All heights are above the ground, on the swivel axis.

- The fork carries one front wheel of an 8.5 kg robotic mower and lets it trail freely through full turns.
- Above: an 8 mm stainless stem that turns in the chassis. Its lower end is at 79.5 mm, and its 10.4 mm collar begins at 92 mm. The chassis begins at 94 mm.
- Wheel: 72 mm across, 26 mm wide, with a hub and shims 29 mm long in all. It turns on a 6 mm axle, 36 mm high and 20 mm behind the swivel axis.
- Nothing may swing further out than 60 mm.
- Load: 60 N at the axle, upward or fore and aft. This is the mower's front share on one wheel, doubled for shocks.
- Wet grass, soil, stones.
- 40,000 a year.

The hard spot is where the stem leaves the fork. A fore-and-aft load of 60 N acts 50 mm below the middle of the 12.5 mm of stem inside the fork, which gives 3 N m. The pressure there is 6 × 3000 / (8 × 12.5²), about 15 MPa with the direct load. Nylon with 30% glass carries that easily, and moulding it over the stem leaves no joint to work loose.

A 15 mm boss surrounds the stem up to its collar, with a 2.6 mm gusset behind it. The bridge is 4 mm thick, and its underside at 77 mm clears the wheel by 5 mm.

The legs are 29 mm apart at the bridge and open slightly downward for draft. They are 4.4 mm thick at the top, about 3.5 mm at the axle, and end 28 mm above the ground. The mould parts on top of the bridge, and a slide from each side forms the 6.2 mm axle holes.

The part in OpenSCAD (millimetres):

```openscad
// Caster fork.

$fn = 96;

DRAFT = 0.7;  // bosses, ribs and bores
LEAST_DRAFT = 0.6;
CASTER_R = 36;
CASTER_TRAIL = 20;
STEM_D = 8;
STEM_Z = 77;
FORK_Z = 92;
CASTER_AXLE_D = 6;
FORK_GAP = 29;
FORK_T = 4;
STEM_FOOT = STEM_Z + 2.5;

top = STEM_Z + 4;
half = FORK_GAP / 2;
eps = 0.01;

side_view = [
    [-11, top],
    [-10.6, STEM_Z - 3],
    [CASTER_TRAIL - 8, CASTER_R - 4],
    [CASTER_TRAIL - 4, CASTER_R - 8],
    [CASTER_TRAIL + 4, CASTER_R - 8],
    [CASTER_TRAIL + 8, CASTER_R - 3],
    [CASTER_TRAIL + 9, top]
];

// A drafted round boss, d across at z0 and narrowing toward z1.
module peg(d, z0, z1, draft = DRAFT) {
    h = z1 - z0;
    translate([0, 0, z0])
        cylinder(h = h, r1 = d / 2, r2 = d / 2 - h * tan(draft));
}

// A side view of (y, z) drawn across the mower.
module across(profile, width = 100) {
    rotate([90, 0, 90])
        linear_extrude(width, center = true)
            polygon(profile);
}

// A drafted wall along y, t thick at z0 and narrowing toward z1.
module drafted(t, z0, z1, draft = DRAFT, length = 120) {
    a = t / 2;
    b = a - abs(z1 - z0) * tan(draft);
    rotate([90, 0, 0])
        linear_extrude(length, center = true)
            polygon([[-a, z0], [a, z0], [b, z1], [-b, z1]]);
}

module stem_socket() {
    r = STEM_D / 2;
    rotate_extrude()
        polygon([
            [0, STEM_FOOT],
            [r - 0.5, STEM_FOOT],
            [r, STEM_FOOT + 0.5],
            [r, FORK_Z + eps],
            [0, FORK_Z + eps]
        ]);
}

module trunnion(y, z, length, d) {
    translate([0, y, z])
        rotate([0, 90, 0])
            cylinder(h = length, d = d, center = true);
}

module rib() {
    intersection() {
        across([[6, top - 1], [CASTER_TRAIL + 8, top - 1], [6, FORK_Z - 1]]);
        drafted(2.6, top - 1, FORK_Z);
    }
}

module fork() {
    difference() {
        union() {
            difference() {
                intersection() {
                    drafted(2 * (half + FORK_T + 0.4), top, 20, LEAST_DRAFT);
                    across(side_view);
                }
                drafted(FORK_GAP, STEM_Z, 19, -LEAST_DRAFT);
            }
            peg(15, top - 1, FORK_Z);
            rib();
        }
        stem_socket();  // moulded over the stem's knurled foot
        trunnion(CASTER_TRAIL, CASTER_R, 60, CASTER_AXLE_D + 0.2);
    }
}

fork();
```
